A 915 MHz receiver on an insect's back needs an aerial that the animal can carry and brush against things. It is soldered in a 0.5 mm hole in a board 0.4 mm thick, 1.1 mm from the front edge and 1.2 mm from the left one. A second aerial wire rises from a like hole 14.6 mm to the right, and the two must not touch. Parts fill the board behind the front strip, so the aerial has to keep to that edge until it leaves the board. Three insulated leads cross over that strip just right of its middle, about 1.7 mm above the board's top face, and the aerial must pass under them. Elsewhere its height is free. Twenty a year, used indoors.

A quarter wave at 915 MHz is 300 / 915 / 4 = 0.082 m, or 82 mm. The wire is 79 mm long in all, a little under that, as a real aerial resonates slightly short.

Enamelled copper of 0.3 mm solders readily once the enamel is scraped off the end in the hole, weighs 0.05 g and gives way when brushed. The enamel prevents a short if it touches something.

The wire starts 0.3 mm below the board for the solder joint. It bends 90° at 0.6 mm radius just above the top face and runs 12.8 mm straight along the front edge. Its upper side lies 0.85 mm above the board there, so it clears the leads by about 0.8 mm. A 69° bend then turns it up and forward, so it passes ahead of the second wire. The rest rises and then levels out in wide curves of 8 to 40 mm radius. All of it is bent from one length of wire, with no joint.

The part in CadQuery (millimetres):

```python
"""Long aerial."""

import cadquery as cq

LONG_AERIAL = (0.3, [(0.8, 92, 90, 0.6), (12.8, 136, 69, 1.5), (6.1, 124, 45, 8), (1.7, 0, 46, 10), (5.1, 0, 16, 40), (9.4, -20, 21, 30)], 4.0)  # a quarter wave at 915 MHz


def position(loc):
    return cq.Vector(*loc.toTuple()[0])


def wire_path(steps, last):
    """A bent wire's centre line from the origin along z."""
    at, edges = cq.Location(), []
    for feed, turn, angle, radius in steps:
        corner = at * cq.Location((0, 0, feed), (0, 0, 1), turn)
        half, end = (
            corner * cq.Location((radius, 0, 0), (0, 1, 0), a) * cq.Location((-radius, 0, 0))
            for a in (angle / 2, angle)
        )
        edges += [
            cq.Edge.makeLine(position(at), position(corner)),
            cq.Edge.makeThreePointArc(position(corner), position(half), position(end)),
        ]
        at = end
    end = at * cq.Location((0, 0, last))
    return cq.Wire.assembleEdges(edges + [cq.Edge.makeLine(position(at), position(end))])


d, steps, last = LONG_AERIAL

result = cq.Workplane("XY").circle(d / 2).sweep(wire_path(steps, last))
```
